- Hatch in the underside of a prosthetic forearm. It carries the charging board and closes the battery bay against splashes.
- Datum: 52 mm behind the wrist, 27 mm below the arm's axis; X to the fingers, Z outward.
- Shell opening: X −41.2 to 24.2, Y ±18.2, with a ledge at Z −8.5. M2 inserts at (−37.5, 0) and (20.5, 0).
- Foam gasket, 3 mm wide and 1.5 mm thick, in a recess of the ledge 1 mm deep, round a 45 × 30 mm window centred at X −8.5.
- The outside continues the forearm, about 29.5 mm in radius 50 mm from the wrist and 34.5 mm at 100 mm.
- Board 30 × 26 × 1 mm, centred at X −7, outer face at Z −8.5, M2 screws at (−11.5, −9.5) and (4.5, 9.5).
- Rubber key 5.5 × 8.5 mm at X −3.2, top at Z 2.2, skirt seated at Z −2.6. USB-C socket at X 3.2; plug body 12.35 × 6.5 mm.
- A 2.7 mm cable of eight loose AWG30 silicone wires, about 0.8 mm each, needs holding near the board.
- The arm rests on tables, and the key must not be pressed by them.
- 300 a year, each to its wearer's forearm.

The outside follows a forearm that changes with the wearer, so I print it in PA12 powder; 300 differing panels rule out a mould.

The rim stays solid down to the ledge and presses the gasket all round the window. Inside the window the wall is 1.5 mm, with two 5.5 mm bosses for the board's inserts.

Key and socket share a 20 mm round well with its floor at Z 0. The forearm's surface stands about 2.7 mm above that at the centre, so the key's top lies at least 0.5 mm below it and a flat table cannot press it. The plug's body also fits inside the well and seats on its floor. Behind the key the material is left thick, down to Z −2.6, as a seat for the skirt. The skirt's rim is bonded there, and the USB-C socket is bedded in silicone sealant in its 4.5 × 9.4 mm opening; the gasket does not stop splashes at either.

The two panel screws sit in 4.4 mm counterbores, with their heads below the surface. A printed jaw holds the cable, whose wires go in one by one through its 0.9 mm mouth. Its 2.7 mm bore is no tighter than the cable and does not grip it, so the wires must be bonded in the jaw with a dab of silicone sealant, to keep a pull from the board's plug.

The model, in FreeCAD:

```python
"""Port panel, in the arm's frame: origin on the arm's axis at the wrist, X to the fingers, Z to the back of the hand.
ARM_PORT is the brief's datum, whose Z points the other way."""

import math
import FreeCAD as App
import Part
from FreeCAD import Vector

BOARD_T = 1
FOREARM_ROWS = [(-274, -20, 24, -32, 8, 2.3), (-262, -28, 33, -44, 19, 2.3), (-250, -32, 37, -51, 26, 2.3), (-232, -35, 40, -53, 33.5, 2.3), (-210, -35.5, 41, -50, 34.5, 2.3), (-185, -35.5, 40, -44, 34, 2.2),
                (-150, -35, 38.5, -39, 33.5, 2), (-100, -32, 34.5, -34.5, 32, 2), (-50, -29, 30, -29.5, 29, 2), (-0.2, -25, 25, -25, 25, 2)]
ARM_PORT = App.Placement(Vector(-52, 0, -27), App.Rotation(Vector(1, 0, 0), 180))
PORT_PANEL, PORT_WINDOW, PORT_SCREWS = (-41, 24, -18, 18), (-31, 14, -15, 15), [(-37.5, 0), (20.5, 0)]
PORT_SEAT = -8.5
PORT_SCREW_SEAT = -4
PORT_WALL = 1.5
PORT_CLIP = (11, -6, -14.5)
CHARGE_BOARD_Z = -9.5
CHARGE_BOARD_SCREWS = [(-11.5, -9.5), (4.5, 9.5)]
BEZEL_D, BUTTON_AT, BUTTON, USB_AT, USB = 20, -3.2, (5.5, 8.5), 3.2, (4.5, 9.4)
KEY_SEAT = -2.6


def spelt(row):
    """A row with all its numbers: its fullness, and its widest line."""
    return (*row, (row[3] + row[4]) / 2)


def inset(rows, wall, steepest=1.7):
    """The rows of the surface that lies one wall further in."""
    rows = [spelt(r) for r in rows]
    near = [(rows[max(k - 1, 0)], rows[min(k + 1, len(rows) - 1)]) for k in range(len(rows))]
    return [(r[0], *(r[i] + wall * min(math.hypot(1, (b[i] - a[i]) / (b[0] - a[0])), steepest) * (1 if i % 2 else -1) for i in range(1, 5)), *r[5:]) for r, (a, b) in zip(rows, near)]


def even(rows, count):
    """Rows at even steps, on curves that pass through the given ones and never overshoot them."""
    steps = [math.hypot(b[0] - a[0], max(abs(v - u) for u, v in zip(a[1:5], b[1:5]))) for a, b in zip(rows, rows[1:])]
    rates = [[(v - u) / h for u, v in zip(a, b)] for a, b, h in zip(rows, rows[1:], steps)]
    slopes = [rates[0], *([2 * p * q / (p + q) if p * q > 0 else 0 for p, q in zip(a, b)] for a, b in zip(rates, rates[1:])), rates[-1]]
    out = []
    for i in range(count):
        s, k = i * sum(steps) / (count - 1), 0
        while k < len(steps) - 1 and s > steps[k]:
            s, k = s - steps[k], k + 1
        t, h = s / steps[k], steps[k]
        out.append(tuple((1 + 2 * t) * (1 - t) ** 2 * a + t * (1 - t) ** 2 * h * p + t * t * (3 - 2 * t) * b + t * t * (t - 1) * h * q for a, b, p, q in zip(rows[k], rows[k + 1], slopes[k], slopes[k + 1])))
    return out


def rim_point(row, angle):
    """The point of a row's outline at that angle from +Y."""
    x, y0, y1, z0, z1, n, mid = row
    c, s = math.cos(math.radians(angle)), math.sin(math.radians(angle))
    r = (abs(c / ((y1 - y0) / 2)) ** n + abs(s / (z1 - mid if s > 0 else mid - z0)) ** n) ** (-1 / n)
    return Vector(x, (y0 + y1) / 2 + r * c, mid + r * s)


def spline(points, first, last):
    """A cubic spline through the points, one unit of parameter apart, with exact end derivatives."""
    n = len(points) - 1
    slopes = [first] + [Vector(0, 0, 0)] * (n - 1) + [last]
    for _ in range(40):
        for k in range(1, n):
            slopes[k] = ((points[k + 1] - points[k - 1]) * 3 - slopes[k - 1] - slopes[k + 1]) * 0.25
    poles = [points[0], points[0] + first * (1 / 3)]
    poles += [points[k] * 2 - points[k + 1] + (slopes[k] * 2 + slopes[k + 1]) * (1 / 3) for k in range(1, n)]
    poles += [points[n] - last * (1 / 3), points[n]]
    curve = Part.BSplineCurve()
    curve.buildFromPolesMultsKnots(poles, [4] + [1] * (n - 1) + [4], [float(k) for k in range(n + 1)], False, 3)
    return curve.toShape()


def outline(row, steps=12):
    """A row's outline, in an upper and a lower half."""
    edges = []
    for start, way in ((0, 1), (180, -1)):
        fine = [rim_point(row, start + k) for k in range(181)]
        run = [0]
        for a, b in zip(fine, fine[1:]):
            run.append(run[-1] + (b - a).Length)
        points = [fine[0]]
        for k in range(1, steps):
            s = run[-1] * k / steps
            i = max(j for j in range(180) if run[j] <= s)
            points.append(fine[i] + (fine[i + 1] - fine[i]) * ((s - run[i]) / (run[i + 1] - run[i])))
        points.append(fine[-1])
        rise = way * run[-1] / steps
        edges.append(spline(points, Vector(0, 0, rise), Vector(0, 0, -rise)))
    return Part.Wire(edges)


def skin(rows, wall=0.0, past=(0, 0), count=20):
    """The smooth solid through the rows, or the room one wall inside it, whose ends are moved outward by past."""
    rows = inset(rows, wall)
    rows = [(rows[0][0] - past[0], *rows[0][1:]), *rows[1:-1], (rows[-1][0] + past[1], *rows[-1][1:])]
    return Part.makeLoft([outline(r) for r in even(rows, count)], True, False, False, 8)


def upright(u0, u1, v0, v1, z0, z1, radius=0.0):
    """An oblong plan (x, y), extruded along Z."""
    box = Part.makeBox(u1 - u0, v1 - v0, z1 - z0, Vector(u0, v0, z0))
    if radius:
        box = box.makeFillet(radius, [e for e in box.Edges if abs(e.CenterOfMass.z - (z0 + z1) / 2) < 1e-6])
    return box


def post(d, at, z0, z1):
    return Part.makeCylinder(d / 2, z1 - z0, Vector(*at, z0))


TRUNK_D = 2.7


def port_holes():
    """Openings for the key and the USB-C plug."""
    return [upright(x - w / 2, x + w / 2, -h / 2, h / 2, -6, 6, r) for x, w, h, r in ((BUTTON_AT, BUTTON[0] + 0.6, BUTTON[1] + 0.6, BUTTON[0] / 2 + 0.1), (USB_AT, *USB, 1.3))]


def board_bosses(top):
    return [post(5.5, at, CHARGE_BOARD_Z + BOARD_T, top) for at in CHARGE_BOARD_SCREWS]


def insert_hole(at, z):
    return post(3, at, z - 0.01, z + 4.6)


def cable_clip(side, back):
    """A jaw about X for the cable, whose wires go in one by one from below."""
    jaw = upright(-1.5, 1.5, -side, side, -2, back)
    jaw = jaw.cut(Part.makeCylinder(TRUNK_D / 2, 6, Vector(-3, 0, 0), Vector(1, 0, 0)))
    return jaw.cut(upright(-3, 3, -0.45, 0.45, -3, 0)).removeSplitter()


def forearm_skin(wall=0.0):
    """The forearm's skin, in the port's frame."""
    return skin(FOREARM_ROWS, wall, past=(wall / 5, wall / 5), count=24).transformed(ARM_PORT.inverse().toMatrix())


# The panel is built in the port's frame
inside = (*board_bosses(9), post(BEZEL_D + 2 * PORT_WALL, (0, 0), KEY_SEAT, 9))
panel = upright(*PORT_PANEL, PORT_SEAT, 20, 3)
room = upright(*PORT_WINDOW, PORT_SEAT - 1, 20, 3)
for shape in inside:
    room = room.cut(shape)
panel = panel.cut(room.common(forearm_skin(PORT_WALL)).removeSplitter())
clip_place = App.Placement(Vector(*PORT_CLIP), App.Rotation(Vector(0, 0, 1), 90))
panel = panel.fuse(cable_clip(2.6, 16).transformed(clip_place.toMatrix()))
panel = panel.common(forearm_skin())

holes = [*port_holes(), post(BEZEL_D, (0, 0), 0, 9)]
holes += [insert_hole(at, CHARGE_BOARD_Z + BOARD_T) for at in CHARGE_BOARD_SCREWS]
holes += [post(d, at, floor, 20) for at in PORT_SCREWS for d, floor in ((2.3, PORT_SEAT), (4.4, PORT_SCREW_SEAT))]
for hole in holes:
    panel = panel.cut(hole)

result = panel.transformed(ARM_PORT.toMatrix())
Part.show(result)
```
